Two swing bolts hold down the lid of a food mill. Each turns on a cross pin, which is the part wanted here.

- Lug on the chamber: two ears 4 mm thick and 7.4 mm apart, reamed in line to Ø6.
- Bolt: M6 eye bolt, its eye 7 mm wide with a Ø6 bore.
- Load: the tightened nut pulls the bolt with an estimated 1 kN, square to the pin.
- Motion: the user swings the bolt through about 190° at every opening.
- The pin goes in from one side once the bolt is between the ears. It must not work out under vibration, but must come out for service.
- Hands and cloths pass over it. It gets spice dust and wet wiping, and must not rust.
- A year's production of 1,500 mills takes 3,000.

The pin needs a head at one end and a removable stop at the other, so it is turned from 304 bar with a groove for a 4 mm E-clip.

The shank is Ø5.96, which turns freely in the Ø6 holes. The ears' centres are 11.4 mm apart and the eye spreads the load over 7 mm. That gives a bending moment of 1,000 × (11.4/4 − 7/8) = 1,975 N·mm, or 95 MPa in the shank, under half of what 304 yields at.

The groove starts 15.6 mm from the head. The ears measure 15.4 mm over their outsides, so the clip has room to snap on. The groove is cut to Ø4, but it lies outside the ears, where the bolt's pull does not bend it.

The head is Ø10 × 2 mm, too big for the hole, and its edge is rounded to 1.2 mm for hands and cloths. A 0.5 mm chamfer leads the other end through ears and eye.

The part in CadQuery (millimetres):

```python
"""Clamp pin."""

import cadquery as cq

LEAD_IN = 0.5
BOLT_EYE_W = 7
EAR_GAP = BOLT_EYE_W + 0.4
EAR_T = 4
CLAMP_PIN_D, CLAMP_PIN_HEAD, CLAMP_HEAD_H, CLAMP_HEAD_R, CLAMP_PIN_END = 6, 10, 2, 1.2, 2.5
CLAMP_GRIP, E_GROOVE_D, E_GROOVE_W = EAR_GAP + 2 * EAR_T + 0.2, 4, 0.8  # groove for DIN 6799
PIN_PLAY = 0.04  # off the shank's diameter, so that it turns in the holes

head = cq.Workplane("XY").circle(CLAMP_PIN_HEAD / 2).extrude(CLAMP_HEAD_H).faces(">Z").edges().fillet(CLAMP_HEAD_R)
shank = (
    cq.Workplane("XY")
    .circle((CLAMP_PIN_D - PIN_PLAY) / 2)
    .extrude(-(CLAMP_GRIP + CLAMP_PIN_END))
    .faces("<Z")
    .edges()
    .chamfer(LEAD_IN)
)
groove = (
    cq.Workplane("XY")
    .workplane(offset=-CLAMP_GRIP)
    .circle(CLAMP_PIN_D)
    .circle(E_GROOVE_D / 2)
    .extrude(-E_GROOVE_W)
)

result = head.union(shank).cut(groove)
```
